The quill of a drill press slides in the head and carries the turning spindle. Datum: spindle axis, z = 0 at the head's underside, quill up.

- Head bore: 40 H7. Stroke: 80 down.
- Lower bearing 6204 (47 x 14) from z = -19 to -5; it takes 1,000 N of upward thrust. Upper bearing 6201 (32 x 10) from z = 135 to 145, over a wave washer 0.6 high.
- Spindle: 19.6 across between the bearings. It goes in from below.
- Pinion: module 1.5, 19 teeth, 28 wide, axis along y at x = 32.5, z = 44.
- A fixed dog, 5.5 across, enters from +y at z = 22. It stops rotation and ends the stroke.
- A drift 6.3 thick must pass crosswise between z = 26 and 54, at 120 degrees from +x.
- A 2 mm rubber washer cushions the return under the head.
- A turning sleeve begins at z = 149.
- 5,000 a year.

Two bearings of different size decide the outline. The 47 mm lower one cannot fit inside a 40 mm quill, so it sits in a nose of 54 below the head, against a shoulder that passes the thrust on. The 32 mm upper one fits inside the top with a wall of about 4 mm.

The rack is cut straight into the quill. Over the 25 mm bore, 3.9 mm of steel remains under its teeth; over the upper bearing's seat only 0.4 mm would, so the rack ends below it.

A groove 6 wide and 3 deep runs down the +y side. Its end meets the dog after exactly 80 mm. The drift slot is 8 wide and goes right through. Just above the nose, a neck of 39 holds the rubber washer captive.

C45 is turned and bored from both ends. The slots, flat and rack follow, and the outside is ground last, to 39.96, so that cutting burrs and distortion do not reach the sliding fit.

CAD program (CadQuery, mm):

```python
"""Quill. Origin on its axis at the head's underside. The rubber washer sits in the grinding relief."""

import math
import cadquery as cq

COLUMN_D = 73
THROAT = 168
SPINDLE_X = -(THROAT + COLUMN_D / 2)
STROKE = 80
BEARING = {6201: (12, 18.4, 32, 10), 6203: (17, 24.4, 40, 12), 6204: (20, 28.6, 47, 14)}  # bore, inner ring, outside, width
GUIDE_Z, GUIDE_W, GUIDE_DEEP = 22, 6, 3
QUILL_D = 40
QUILL_TOP = 145  # the upper bearing's seat begins 5 above the rack's last gap
QUILL_GROUND, QUILL_BORE, QUILL_SHOULDER_D, QUILL_RELIEF, QUILL_DRIFT_W = QUILL_D - 0.04, 25, 36, QUILL_D - 1, 8
NOSE_FIT = -0.006
PRELOAD_WASHER = (26.4, 31.6, 0.4, 0.6)  # under the 6201's outer ring: bore, outside, thickness, working height; flat, it stops a spindle that is pulled down
NOSE_D = 54
NOSE_LOW = -20
NOSE_HIGH = -2
LOW_BEARING_Z, HIGH_BEARING_Z = NOSE_LOW + 1, QUILL_TOP - BEARING[6201][3]
PRELOAD_Z = HIGH_BEARING_Z - PRELOAD_WASHER[3]
SPINDLE_NOSE = -32
DRIFT_ANGLE, DRIFT_Z = 120, (58, 86)  # the drift slot, from the spindle's nose
GUIDE_GROOVE = (GUIDE_Z - 2, GUIDE_Z + STROKE - 0.25)
QUILL_DRIFT = (SPINDLE_NOSE + DRIFT_Z[0] + 2, SPINDLE_NOSE + DRIFT_Z[1] - 2)
FEED_MODULE = 1.5
FEED_TEETH = 19
FEED_X, FEED_Z = -172, 44
FEED_R = FEED_MODULE * FEED_TEETH / 2
FEED_PITCH, QUILL_PITCH_X, QUILL_GAPS = math.pi * FEED_MODULE, FEED_X - SPINDLE_X - FEED_R, range(-2, 19)
QUILL_FLAT_X = QUILL_PITCH_X + 1.25
QUILL_FLAT_Z = FEED_Z - 11
QUILL_BACKLASH = 0.1


def tan(angle):
    return math.tan(math.radians(angle))


def slot(plane, a, b, width):
    """A round-ended upright slot between two centres at heights a and b, ready to extrude."""
    return plane.center(0, (a + b) / 2).slot2D(b - a + width, width, 90)


def rack_gap(module, backlash):
    """One gap of a rack, as (height over the pitch line, place along the rack)."""
    half = lambda h: math.pi * module / 4 + backlash / 2 + h * tan(20)
    low, high = -1.25 * module, 1.3 * module
    return [(low, -half(low)), (high, -half(high)), (high, half(high)), (low, half(low))]


r, nose, relief, inside = QUILL_GROUND / 2, NOSE_D / 2, QUILL_RELIEF / 2, QUILL_BORE / 2
low, high, seat = (BEARING[6204][2] + NOSE_FIT) / 2, BEARING[6201][2] / 2, LOW_BEARING_Z + BEARING[6204][3]
gap = cq.Workplane("XZ").polyline(rack_gap(FEED_MODULE, QUILL_BACKLASH)).close().extrude(r, both=True)
quill = (
    cq.Workplane("XZ")
    .polyline([
        (low + 0.5, NOSE_LOW), (nose - 0.6, NOSE_LOW), (nose, NOSE_LOW + 0.6), (nose, NOSE_HIGH - 1), (nose - 1, NOSE_HIGH), (relief, NOSE_HIGH), (relief, 0),
        (r, 0), (r, QUILL_TOP - 1.5), (r - 0.6, QUILL_TOP), (high + 0.4, QUILL_TOP), (high, QUILL_TOP - 0.7), (high, PRELOAD_Z),
        (inside, PRELOAD_Z), (inside, seat + 3), (QUILL_SHOULDER_D / 2, seat), (low, seat), (low, NOSE_LOW + 0.8),
    ])
    .close()
    .revolve(360, (0, 0, 0), (0, 1, 0))
)
flat = cq.Workplane("XY").box(r, 2 * r, QUILL_TOP - QUILL_FLAT_Z, centered=(False, True, False))
quill = quill.cut(flat.translate((QUILL_FLAT_X, 0, QUILL_FLAT_Z)))
for k in QUILL_GAPS:
    quill = quill.cut(gap.translate((QUILL_PITCH_X, 0, FEED_Z + k * FEED_PITCH)))

guide = slot(cq.Workplane("XZ", origin=(0, QUILL_D / 2, 0)), *GUIDE_GROOVE, GUIDE_W).extrude(GUIDE_DEEP)
drift = slot(cq.Workplane("YZ"), *QUILL_DRIFT, QUILL_DRIFT_W).extrude(r + 1, both=True)
quill = quill.cut(guide).cut(drift.rotate((0, 0, 0), (0, 0, 1), DRIFT_ANGLE))

result = quill
```
